- Closes the opening over a survey drone's electronics, opens by hand, and brings cooling air to the speed controller.
- Datum: drone axes, x forward, z up from the thrust line.
- Opening: x −215 to −68, 44 mm wide at the rear and 58 mm at the front, corner radius 12 mm. The crown rises from about z 52 to 58.
- A ledge 5 mm wide runs round it, 1.15 mm below the skin.
- At both ends, on the centreline, the ledge has a flat underside 3.4 mm below the skin, to hook under.
- A bolt unit, 43 x 12 mm, is glued underneath at the front. Its thumb piece, 4 mm long and 6 mm wide, stands 23 mm behind the opening's edge and slides 4 mm aft.
- The speed controller lies at x −232 to −180, top at z −5.
- Suction at 25 m/s: about 3 N.
- Needed: 100 a year.

With only 3 N of suction, a thin lid is enough if both ends are held. I sinter it in PA12, 1.0 mm thick, following the fuselage's curve, and 0.3 mm smaller than the opening all round.

The bolt unit holds the front, so the rear gets a fixed tongue. It is 12 mm wide, reaches 5 mm under the ledge, and slopes, so that the hatch tips out once the front is free. A flat pad under the crown gives the bolt unit its glue face. The thumb slot is 8 x 6.6 mm: 4 mm of thumb piece plus 4 mm of stroke.

For the air I sink a ramp in the skin, 30 mm long and 4.5 mm deep, which widens to 18 mm at its rear end, x = −188, where the air passes under the skin. A vane 22 mm wide hangs down behind it and turns the flow onto the speed controller; without it the air would run on along the roof.

The model, in build123d:

```python
"""Centre hatch."""

import math
from bisect import bisect
from functools import cache
from build123d import *

WALL = 1.0
FRAME = 7
SEAM = 0.3
FIT = 0.3
HULL = [
    (-495, 21, -21, 21, 0, 2.0),
    (-470, 24, -26, 26, 0, 2.2),
    (-420, 29, -31, 33, 0, 2.4),
    (-350, 35, -34, 40, 1, 2.7),
    (-270, 42, -36, 47, 2, 3.0),
    (-180, 49, -38, 54, 4, 3.2),
    (-80, 54, -40, 58, 6, 3.4),
    (20, 55, -41, 60, 6, 3.4),
    (100, 53, -40, 61, 6, 3.3),
    (160, 47, -36, 57, 7, 3.0),
    (200, 41, -31, 50, 8, 2.6),
    (230, 33, -23, 41, 8, 2.3),
    (250, 24, -13, 31, 9, 2.0),
    (260, 15, -4, 23, 9, 2.0),
    (264, 9, 0, 18, 9, 2.0),
]
SECTIONS = [-495, -480, -460, -430, -390, -340, -280, -220, -160, -100, -40, 20, 70, 115, 152, 182, 205, 223, 237, 247, 254, 259, 262, 264]
NOSE_JOINT = 196
FRONT_HATCH = (-29, 178)  # on the spine, they place its tongue and its latch
CENTRE_HATCH, CENTRE_HATCH_WIDTH, SCOOP_X = (-215, -68), (44, 58), -188  # it tapers, so that it goes on one way only
SCOOP_VANE = (22, 12)
VENT = (30, 18, 4.5)
BOLT = (6, 3.6)
BOLT_TRAVEL = 4
BOLT_EDGE = 23
SPRING_X = (-30, -15)
CATCH_PLAY = 0.5


def block(xs, ys, zs):
    return Solid.make_box(*(abs(b - a) for a, b in (xs, ys, zs)), Plane((min(xs), min(ys), min(zs))))


def about(size, centre=0):
    return centre - size / 2, centre + size / 2


def glide(xs, ys, x):
    """A smooth curve through the points of a table."""
    rates = [(b - a) / (q - p) for a, b, p, q in zip(ys, ys[1:], xs, xs[1:])]
    slopes = [rates[0], *((p * (c - b) + q * (b - a)) / (c - a) for p, q, a, b, c in zip(rates, rates[1:], xs, xs[1:], xs[2:])), rates[-1]]
    k = min(max(bisect(xs, x) - 1, 0), len(xs) - 2)
    h = xs[k + 1] - xs[k]
    t = (x - xs[k]) / h
    return (1 - t) ** 2 * ((1 + 2 * t) * ys[k] + t * h * slopes[k]) + t * t * ((3 - 2 * t) * ys[k + 1] + (t - 1) * h * slopes[k + 1])


def inward(curve, x, wall, step=0.01):
    return curve(x) - wall * math.hypot(1, (curve(x + step) - curve(x)) / step)


@cache
def hull_row(x, wall):
    """Half width, widest line, and (height, fullness) of back and belly, at a depth under the skin."""
    xs, *columns = zip(*HULL)
    half, bottom, top, mid, full = [lambda v, c=c: glide(xs, c, v) for c in columns]
    belly = max(full(x), 2)
    return inward(half, x, wall), mid(x), (inward(top, x, wall) - mid(x), 1.6 + belly / 5), (mid(x) - inward(bottom, x, -wall), belly)


def hull_point(x, angle, wall=0):
    """A point on the right side; the angle runs from -90 at the keel to 90 at the spine."""
    half, mid, back, belly = hull_row(x, wall)
    c, s = math.cos(math.radians(angle)), math.sin(math.radians(angle))
    high, power = back if s > 0 else belly
    r = (abs(c) ** power + abs(s) ** power) ** (-1 / power)
    return Vector(x, -half * r * c, mid + high * r * s)


def on_hull(x, angle):
    """A place on the skin, with z pointing out and x aft."""
    aft = hull_point(x - 1, angle) - hull_point(x + 1, angle)
    up = hull_point(x, angle + 1) - hull_point(x, angle - 1)
    return Location(Plane(hull_point(x, angle), aft, up.cross(aft)))


def hull_ring(x, wall):
    points = [hull_point(x, angle, wall) for angle in range(-90, 91, 15)]
    ways = [Vector(0, -(points[1] - points[0]).length, 0), Vector(0, (points[-1] - points[-2]).length, 0)]
    side = Edge.make_spline(points, ways, parameters=list(range(len(points))), scale=False)
    return Wire([side, side.mirror(Plane.XZ)])


@cache
def hull(wall=0):
    return Solid.make_loft([hull_ring(x, wall) for x in (SECTIONS[:-2] if wall > 0 else SECTIONS) if wall < FRAME or x < NOSE_JOINT])


def hatch_end(edge, way):
    """The place of a hatch's latch or tongue, under the spine; x points at that end of the hatch."""
    inner, outer = hull_point(edge - way * BOLT_EDGE, 90), hull_point(edge, 90)
    along = (outer - inner).normalized()
    return Location(Plane(outer, along, (-along.Z * way, 0, along.X * way))) * Pos(-BOLT_EDGE, 0, -3.4)


LATCHES = [hatch_end(FRONT_HATCH[1], 1), hatch_end(CENTRE_HATCH[1], 1)]
TONGUES = [hatch_end(FRONT_HATCH[0], -1), hatch_end(CENTRE_HATCH[0], -1)]


@cache
def centre_opening(grow=0):
    with BuildPart() as opening:
        with BuildSketch(Plane.XY.offset(30)) as outline:
            aft, front = [(x + way * grow, width / 2 + grow) for x, width, way in zip(CENTRE_HATCH, CENTRE_HATCH_WIDTH, (-1, 1))]
            Polygon((aft[0], -aft[1]), (front[0], -front[1]), front, aft, align=None)
            fillet(outline.vertices(), 12 + grow)
        extrude(amount=40)
    return opening.part


def vent(place, wall=0):
    """A ramp that sinks toward its wide end, where the air passes under the skin."""
    length, width, depth = VENT
    with BuildPart() as ramp:
        with BuildSketch(Plane(place * Location((0, 0, -depth - wall), (0, -math.degrees(math.atan2(depth, length)), 0)))):
            base, point = width / 2 + wall, 1 + wall
            Polygon((wall / 2, -base), (length + wall, -point), (length + wall, point), (wall / 2, base), align=None)
        extrude(amount=10)
    return ramp.part


opening = centre_opening
latch = LATCHES[1]
tongue = TONGUES[1]
inlet = on_hull(SCOOP_X, 90) * Rot(0, 0, 180)

with BuildPart() as lid:
    add(hull() & opening(-SEAM))
    with BuildPart(mode=Mode.SUBTRACT):
        add(hull(WALL))
        add([latch * block((SPRING_X[0] - 2, 11), (-7, 7), (0, 8)), tongue * block((8, 12), (-6, 6), (-3, 8))], mode=Mode.SUBTRACT)
        if inlet:
            add([vent(inlet, WALL), tongue * block((7.5, 7.5 + WALL), about(SCOOP_VANE[0]), (-SCOOP_VANE[1], 8))], mode=Mode.SUBTRACT)
    with BuildSketch(Plane(tongue * Rot(90, 0, 0))):  # the tongue slopes, so that the hatch tips out
        Polygon((8, -5.2), (BOLT_EDGE, -CATCH_PLAY - 1.6), (BOLT_EDGE, -CATCH_PLAY), (12, -2.8), (8, -2.8), align=None)
    extrude(amount=6, both=True)
    add(latch * block((-2 - BOLT_TRAVEL, 2), about(BOLT[0] + 2 * FIT), (-1, 9)), mode=Mode.SUBTRACT)
    if inlet:
        add(vent(inlet), mode=Mode.SUBTRACT)

result = lid.part
```
